Design the arm that carries one motor of a quadcopter, 2,000 a year, with a single piece to serve left and right. From the frame's centre, x ahead and y aside, the motor axis is at (79, 107.6), and two M3 bolts at (8.9, 8) and (28.7, 28.7) clamp the root between flat plates that reach some 6 mm past the outer bolt; three more arms fill the other quadrants up to the x and y axes. The motor, 28 mm across, pushes up with 15 N and is held from below by M3 screws in opposite holes 16 or 19 mm apart, its wires lie along the arm and may chafe bare, and the arm must draw straight out once its bolts are gone.

A wire may lie bare on this arm, so I choose phenolic laminate, which insulates, over stiffer carbon. It is routed from 5 mm sheet. With both faces plain, the piece turns over to serve the other side.

The shank is 9.5 mm wide. At its weakest section, 83 mm from the motor, thrust gives 15 × 83 / 39.6 = 31 MPa against about 120 MPa. It will still bend by several millimetres, and a hard crash will break it.

Four slots, 3.2 mm wide, take opposite holes from 16 to 22.6 mm apart. The tip runs 27.5 mm past the motor axis, so it meets an obstacle before the motor does.

A lobe beside the shank carries the outer bolt. The root is mitred 0.1 mm short of each axis, so neighbours back each other. Both bolt holes are closed, at 3.1 mm, to limit play.

The part in FreeCAD (millimetres):

```python
"""Arm. A solid, mitred root with two close holes. Only its own two bolts pass through it: with them out, it slides from between the plates.
The origin is on the motor axis, in one face; x points outward along the arm, so the root lies toward -x."""

import FreeCAD as App
import Part
from FreeCAD import Vector
from math import cos, radians, sin, sqrt, tan

M3_CLOSE = 3.1
M3_CLEAR = 3.2
ARM_T = 5
WHEELBASE, ROTOR_PITCH = 267, 158
MOTOR_X, MOTOR_Y = ROTOR_PITCH / 2, sqrt(WHEELBASE**2 - ROTOR_PITCH**2) / 2
ARM_ANGLE, SHANK_W, ARM_TIP = 55, 9.5, 27.5
ARM_HEAD = [(-20.5, SHANK_W / 2, 22), (-8.3, 15, 4), (0, 7.7, 4), (8.3, 15, 4), (17.5, 5.3, 14), (ARM_TIP, 2.3, 2.5)]
ARM_LOBE = [(-85.5, SHANK_W / 2, 5), (-90.5, 12, 6.5), (-116, SHANK_W / 2, 10)]
ARM_ROOT_FLARE = -114
ARM_ROOT_CHEEK, ARM_ROOT_TOE, ARM_ROOT_CUT, ARM_ROOT_R, ARM_ROOT_GAP = 7, 10.5, 4, 1, 0.1  # the mitred roots stand 0.2 apart and back each other in a crash
TIP_WINDOW = [(x, y, 1.4) for x, y in ((9.5, 0), (14.5, 5), (26, 0), (14.5, -5))]
MOTOR_BORE = 8.5
MOTOR_SLOT = (8, 11.3)  # M3 motor mounts 16 x 16 and 16 x 19, and the 16 square
DIAGONALS = (45, 135, 225, 315)
OUTER_BOLT, INNER_BOLT = 28.7, (8.9, 8)  # the inner bolt is off the diagonal: an arm the wrong way up meets its neighbour before its holes line up


def mirrored(half):
    """The other half of an outline that is symmetric about the x axis."""
    return [(x, -y, r) for x, y, r in reversed(half)]


def polar(r, angle):
    return Vector(r * cos(radians(angle)), r * sin(radians(angle)), 0)


def rounded(corners):
    """A face through corners (x, y, radius)."""
    points = [Vector(x, y, 0) for x, y, r in corners]
    arcs = []
    for i, (x, y, r) in enumerate(corners):
        corner = points[i]
        back = (points[i - 1] - corner).normalize()
        ahead = (points[(i + 1) % len(points)] - corner).normalize()
        inward = (back + ahead).normalize()
        half = back.getAngle(ahead) / 2
        setback = r / tan(half)
        arcs.append((corner + back * setback, corner + inward * (r / sin(half) - r), corner + ahead * setback))
    edges = []
    for arc, following in zip(arcs, arcs[1:] + arcs[:1]):
        edges.append(Part.Arc(*arc).toShape())
        edges.append(Part.LineSegment(arc[2], following[0]).toShape())
    return Part.Face(Part.Wire(edges))


def slot(ends, width):
    a, b = ends
    tip = (b - a).normalize() * (width / 2)
    side = Vector(-tip.y, tip.x, 0)
    edges = [
        Part.LineSegment(a - side, b - side).toShape(),
        Part.Arc(b - side, b + tip, b + side).toShape(),
        Part.LineSegment(b + side, a + side).toShape(),
        Part.Arc(a + side, a - tip, a - side).toShape(),
    ]
    return Part.Face(Part.Wire(edges))


def drill(places, d):
    """Cutters for holes through the arm."""
    return [Part.makeCylinder(d / 2, ARM_T, place) for place in places]


ARM_SEAT = App.Placement(Vector(-MOTOR_X, MOTOR_Y, 0), App.Rotation(Vector(0, 0, 1), 180 - ARM_ANGLE))


def on_arm(ahead, aside):
    """A place in the frame, in the arm's coordinates."""
    return ARM_SEAT.inverse().multVec(Vector(-ahead, aside, 0))


mitre = [(ARM_ROOT_TOE, ARM_ROOT_GAP), (ARM_ROOT_CUT, ARM_ROOT_GAP), (ARM_ROOT_GAP, ARM_ROOT_CUT), (ARM_ROOT_GAP, ARM_ROOT_CHEEK)]
root = [(p.x, p.y, ARM_ROOT_R) for p in (on_arm(*corner) for corner in mitre)] + [(ARM_ROOT_FLARE, -SHANK_W / 2, 10)]
thickness = Vector(0, 0, ARM_T)
arm = rounded((ARM_HEAD + mirrored(ARM_HEAD))[::-1] + ARM_LOBE + root).extrude(thickness)
cutters = [rounded(TIP_WINDOW).extrude(thickness)]
for angle in DIAGONALS:
    cutters.append(slot([polar(r, angle) for r in MOTOR_SLOT], M3_CLEAR).extrude(thickness))
cutters += drill([Vector(0, 0, 0)], MOTOR_BORE)
cutters += drill([on_arm(*INNER_BOLT), on_arm(OUTER_BOLT, OUTER_BOLT)], M3_CLOSE)

result = arm.cut(cutters)
Part.show(result)
```
